Motor leads rise through a hole in a robot's rotating turret plate. The hole needs a lining that is kind to the leads and keeps puddles on the plate from running down into the base.
- Hole: 46 mm bore with a small lead-in, through 18 mm of plate. The datum is the plate's top face.
- Through it pass two 8 mm leads and two 5 mm leads, fitted with plugs up to 26 mm across.
- A hood covers the hole: 57 mm wide inside, and as low as 9.8 mm above the plate at 25 mm from the hole's axis.
- Nothing may stand below the plate, where looms move.
- Floor washing and coolant; no load but the leads' weight.
- 300 a year.

It is a plain round bush, so I turn it from 6061. The 40 mm bore lets a 26 mm plug pass beside an 8 mm lead that is already through, and leaves a wall of about 3 mm. The spigot is 45.88 mm in diameter. That is loose enough in the 46 mm hole for a film of sealant, which both holds the collar and stops water from creeping round it.

Above the plate a 50 mm rim stands 7 mm high as a dam. The hood's roof is still 2.8 mm above it at its lowest place. The rim also sets the depth: the spigot is 18 mm long and ends flush with the underside. Both ends of the bore have 1.5 mm chamfers, so the leads don't rest on a sharp edge.

CAD program (build123d, mm):

```python
"""Duct collar. Lines the turret's duct and stands above the hood's seat, z = 0; it is bonded in with sealant."""

from build123d import *

LEAD = 0.5  # lead-in chamfer
EASY_FIT = 0.12  # comes off a large pilot that goes into a milled bore
DISC_Z = 245
HOOD_SEAT = 263
DUCT_D = 46
DUCT_BORE = 40
DUCT_EDGE = 1.5
DUCT_COLLAR = (50, 7)


def revolved(profile, plane=Plane.XY, mode=Mode.ADD, rounds=()):
    """Revolves (radius, height) corners about the plane's normal; rounds are (corner, radius)."""
    with BuildSketch(mode=Mode.PRIVATE) as section:
        with BuildLine():
            Polyline(*profile, close=True)
        make_face()
        for corner, radius in rounds:
            fillet(section.vertices().sort_by_distance((*profile[corner], 0))[0], radius)
    revolve(plane.location * Plane.XZ.location * section.sketch, Axis(plane.origin, plane.z_dir), mode=mode)


DUCT_L = HOOD_SEAT - DISC_Z

bore, spigot, rim, height = DUCT_BORE / 2, (DUCT_D - EASY_FIT) / 2, DUCT_COLLAR[0] / 2, DUCT_COLLAR[1]
with BuildPart() as part:
    revolved([(bore + DUCT_EDGE, height), (bore, height - DUCT_EDGE), (bore, DUCT_EDGE - DUCT_L), (bore + DUCT_EDGE, -DUCT_L), (spigot - LEAD, -DUCT_L), (spigot, LEAD - DUCT_L), (spigot, 0), (rim, 0), (rim, height)])

result = part.part
```
